- Removable front cover of an outdoor motor box; it comes off for access to plugs and belt tension.
- Datum: the box's foot, on its middle line.
- Box face: 248 mm wide, 431 mm high. Its opening is 184 × 391 mm and starts 20 mm up.
- Twelve M6 blind nuts sit at x = ±110 mm, at heights of 50, 113, 182, 258, 322 and 386 mm. Their heads stand 1.5 mm proud.
- A 2.2 mm closed-cell foam gasket lies between box and cover, 27 mm wide at the sides and 8 mm wide along the top and bottom edges.
- The lid's rim hangs over the top 31.5 mm, its inner face 7 mm in front of the box.
- Must stay tight under water jets and be refitted many times.
- 72 a year.

A flat sheet is enough here, because the box supplies the stiffness and the screws are close together along each side, 76 mm apart at most. The panel is laser cut from 2.5 mm DC01 and painted, with no bends.

It covers the whole face, 248 × 431 mm. That overlaps the opening by 32 mm at the sides and 20 mm above and below, which leaves room for the gasket. The panel bears on the nut heads, so along the screws the foam is squeezed from 2.2 to 1.5 mm however hard they are turned.

Across the top and bottom no screw holds the sheet for 220 mm. The foam is only 8 mm wide there and, at an assumed 0.05 N/mm², pushes with 0.4 N/mm. Taken as a strip 90 mm high, the sheet bows out by about 0.3 mm in the middle, which leaves the foam squeezed by 0.4 mm instead of 0.7 mm. These two edges are the weak spot under a water jet, so hose the first box there before the rest are cut.

On those heads its outer face stands 4 mm in front of the box, leaving 3 mm under the lid's rim. The twelve holes are 7 mm for M6 screws, so 1 mm of play takes up small errors between the two sheets. The corners have a 2 mm radius.

The model, in OpenSCAD:

```openscad
// Front panel. x = 0 is the box's middle line and y runs up, with the box's foot at y = 100. The outer face is at z = 0.

$fn = 96;

COVER_HOLE = 7;
SHEET = 2.5;
CASE_R = 124;
CASE_LOW = 100;
CASE_TOP = 531;
CORNER_R = 2;
PANEL_SCREWS = [for (y = [150, 213, 282, 358, 422, 486], side = [1, -1]) [side * 110, y]];
eps = 0.01;

difference() {
    linear_extrude(SHEET)
        offset(r = CORNER_R)
            offset(delta = -CORNER_R)
                translate([-CASE_R, CASE_LOW])
                    square([2 * CASE_R, CASE_TOP - CASE_LOW]);
    for (p = PANEL_SCREWS)
        translate([p[0], p[1], -eps])
            cylinder(h = SHEET + 2 * eps, d = COVER_HOLE);
}
```
